On top of a pool robot, this guard lets the pump's jet out and keeps a 12 mm test finger off blades that spin at 2,500 rpm. It sits on a flat shell 3 mm thick over a round hole of 54 mm; measured from that hole's axis and the shell's upper face, four 2.6 mm holes for screws from below lie at ±23.6 mm both ways, and the blades turn 24 mm down. The jet, 13 m³/h of chlorinated water, also presses the robot to the wall, so as much of the hole as possible must stay open; the guard stands in full sun, and 50,000 are needed a year.

Two demands pull against each other here: small gaps for the finger, and a free path for the jet. Eight arms only 1.9 mm wide, a ring of 33 mm and an open hub of 12 mm leave no way through over 10.6 mm, yet keep about 1,740 of the hole's 2,290 mm² free. The arms are 4.7 mm deep, which makes them stiff along the flow, where depth blocks nothing.

I mould it in ASA for the sun. The body is a rounded square of 71 mm, 8 mm high, with sides that slope in by 22 degrees. The outlet's edge flares over its last 3 mm.

Underneath, the body is hollow, with side walls of 1.6 to 2.1 mm under a roof of 3.6, so that it doesn't sink at the thick corners. Four posts in the hollow take 2.2 mm screws from below, and none shows on top. All of it draws straight out of a two-part mould.

The part in FreeCAD (millimetres):

```python
"""Grille."""

import math
import FreeCAD as App
import Part
from FreeCAD import Vector

DRAFT = 0.7  # degrees
UP = Vector(0, 0, 1)
PILOT = {2.2: 1.75, 2.9: 2.3, 3.5: 2.8, 4.2: 3.35}  # cored holes for thread-forming screws
GRILLE, GRILLE_H, OUTLET_D, GRILLE_SCREWS = 71, 8, 54, 23.6


def outline(at, size, radius=0):
    """A rectangle centred at a point, with round corners if radius is given."""
    x, y = size[0] / 2 - radius, size[1] / 2 - radius
    corners = [at + Vector(*p) for p in ((x, y, 0), (-x, y, 0), (-x, -y, 0), (x, -y, 0))]
    if not radius:
        return Part.makePolygon(corners + corners[:1])
    arcs = [Part.makeCircle(radius, p, UP, 90 * i, 90 * i + 90) for i, p in enumerate(corners)]
    edges = []
    for arc, following in zip(arcs, arcs[1:] + arcs[:1]):
        edges += [arc, Part.makeLine(arc.Vertexes[-1].Point, following.Vertexes[0].Point)]
    return Part.Wire(edges)


def cone(at, d, length, draft=DRAFT):
    """A round shape, d across at its foot, that narrows upwards."""
    return Part.makeCone(d / 2, d / 2 - length * math.tan(math.radians(draft)), length, Vector(*at))


def block(at, size, length, radius=0, draft=DRAFT):
    """A rectangular shape, centred at its foot, that narrows upwards."""
    inset = length * math.tan(math.radians(draft))
    foot = outline(Vector(*at), size, radius)
    top = outline(
        Vector(*at) + UP * length,
        (size[0] - 2 * inset, size[1] - 2 * inset),
        radius - inset if radius else 0,
    )
    return Part.makeLoft([foot, top], True, True)


r = OUTLET_D / 2
screws = [(x, y, 0) for x in (-GRILLE_SCREWS, GRILLE_SCREWS) for y in (-GRILLE_SCREWS, GRILLE_SCREWS)]

part = block((0, 0, 0), (GRILLE, GRILLE), GRILLE_H, radius=27, draft=22)

# Hollow underside, around the outlet wall and the screw posts
hollow = block((0, 0, 0), (GRILLE - 3.6, GRILLE - 3.6), GRILLE_H - 3.6, radius=25.2, draft=22)
hollow = hollow.cut(cone((0, 0, 0), OUTLET_D + 3.2, GRILLE_H, draft=-8))
for at in screws:
    hollow = hollow.cut(cone(at, 4.6, GRILLE_H, draft=-DRAFT))
part = part.cut(hollow)

# Outlet, flared at the top
part = part.cut(Part.makeCone(r, r + 0.1, 5))
part = part.cut(Part.makeCone(r + 0.1, r + 2.5, GRILLE_H - 5, Vector(0, 0, 5)))

# Spokes, ring and hub
spoke = block((0, 0, 1.5), (OUTLET_D + 2, 1.9), 4.7, draft=1.5)
bars = [spoke, spoke.rotated(Vector(0, 0, 0), UP, 90)]
ring = Part.makeCone(16.5, 16.35, 4.7, Vector(0, 0, 1.5))
bars.append(ring.cut(Part.makeCone(14.5, 14.65, 4.7, Vector(0, 0, 1.5))))
spoke = block((r / 2 + 2.5, 0, 1.5), (r - 3, 1.9), 4.7, draft=1.5)
bars += [spoke.rotated(Vector(0, 0, 0), UP, angle) for angle in (45, 135, 225, 315)]
bars.append(cone((0, 0, 1.5), 12, 4.7, draft=1.5))
part = part.multiFuse(bars).removeSplitter()
part = part.cut(cone((0, 0, 1.5), 8, 4.7, draft=-1.5))

for at in screws:
    part = part.cut(cone(at, PILOT[2.2] + 0.1, 7.05, draft=0.55))

result = part.removeSplitter()
Part.show(result)
```
